- First driving gear of a model servo, fixed on the motor shaft.
- Heights are from the motor's front face. The shaft is 1.5 mm across and ends at 2.8; from 1.1 up it has a knurl 1.58 mm over its crests. The motor's boss ends at 0.9.
- It drives a brass wheel of 53 teeth: module 0.3, 20 degrees, profile shift -0.4, teeth already thinned for backlash. The centres are 9.45 mm apart, the reduction is 5.3 to 1, and the wheel lies from 1.45 to 2.45.
- It works in a round space at least 4.6 mm across.
- Stall torque 5.5 mN m; up to 23,000 rpm, both ways, greased.
- Needed: 30,000 a year.

A reduction of 5.3 from 53 teeth means 10 teeth. The tooth load is only 5.5 / 1.5 = 3.7 N, so brass is strong enough. It hobs fast and lets the shaft's knurl bite into a plain 1.5 mm bore.

The wheel's shift of -0.4 asks for +0.4 here. That keeps undercut negligible on so few teeth and raises the root: 0.5 mm of brass stays between root and bore, where an unshifted pinion would have 0.37 mm. The tip is 3.84 mm across and clears the space around it.

The face is 1.6 mm, from 1.2 to 2.8, so the wheel stays fully in mesh if it floats up or down. A 0.3 mm lead-in at the lower end of the bore starts the pinion straight on the shaft.

The model, in CadQuery:

```python
"""Motor pinion. Its lower end is at z = 0, which is 1.2 mm above the motor's front face."""

import math
import cadquery as cq

LEAD_IN = 0.3
MODULE, TEETH, SHIFT = 0.3, 10, 0.4
ALPHA = math.radians(20)
TOOTH_CHAMFER = 0.15
MOTOR_PINION_FACE = 1.6
MOTOR_SHAFT = (1.5, 2.8)  # diameter, length in front

tip_radius = MODULE * (TEETH / 2 + 1 + SHIFT)
root_radius = MODULE * (TEETH / 2 - 1.25 + SHIFT)
base_radius = MODULE * TEETH / 2 * math.cos(ALPHA)


def half_tooth(radius):
    """Half the angle that an involute tooth takes at a radius."""
    there = math.acos(min(1, base_radius / radius))
    thick = MODULE * (math.pi / 2 + 2 * SHIFT * math.tan(ALPHA))
    return thick / (MODULE * TEETH) + math.tan(ALPHA) - ALPHA - math.tan(there) + there


def polar(radius, angle):
    return radius * math.cos(angle), radius * math.sin(angle)


def tooth_gaps(height):
    """The gaps between the teeth; a tooth stands on +x."""
    tip, middle = tip_radius + 0.02, math.pi / TEETH
    radii = [base_radius + (tip - base_radius) * k / 4 for k in range(5)]
    lower, upper = (
        [polar(r, way * (middle - half_tooth(r))) for r in radii] for way in (-1, 1)
    )
    foot = middle - half_tooth(base_radius)
    gap = (
        cq.Workplane("XY")
        .moveTo(*polar(root_radius, -foot))
        .lineTo(*lower[0])
        .spline(lower[1:], includeCurrent=True)
        .lineTo(tip + MODULE, 0)
        .lineTo(*upper[-1])
        .spline(upper[-2::-1], includeCurrent=True)
        .lineTo(*polar(root_radius, foot))
        .threePointArc((root_radius, 0), polar(root_radius, -foot))
        .close()
        .extrude(height)
        .val()
    )
    return (
        cq.Workplane("XY")
        .polarArray(0, 180 / TEETH, 360, TEETH)
        .eachpoint(lambda loc: gap.moved(loc))
    )


bore = MOTOR_SHAFT[0] / 2
blank = (
    cq.Workplane("XZ")
    .polyline(
        [
            (bore, LEAD_IN),
            (bore + LEAD_IN, 0),
            (tip_radius - TOOTH_CHAMFER, 0),
            (tip_radius, TOOTH_CHAMFER),
            (tip_radius, MOTOR_PINION_FACE - TOOTH_CHAMFER),
            (tip_radius - TOOTH_CHAMFER, MOTOR_PINION_FACE),
            (bore, MOTOR_PINION_FACE),
        ]
    )
    .close()
    .revolve(360, (0, 0, 0), (0, 1, 0))
)

result = blank.cut(tooth_gaps(MOTOR_PINION_FACE))
```
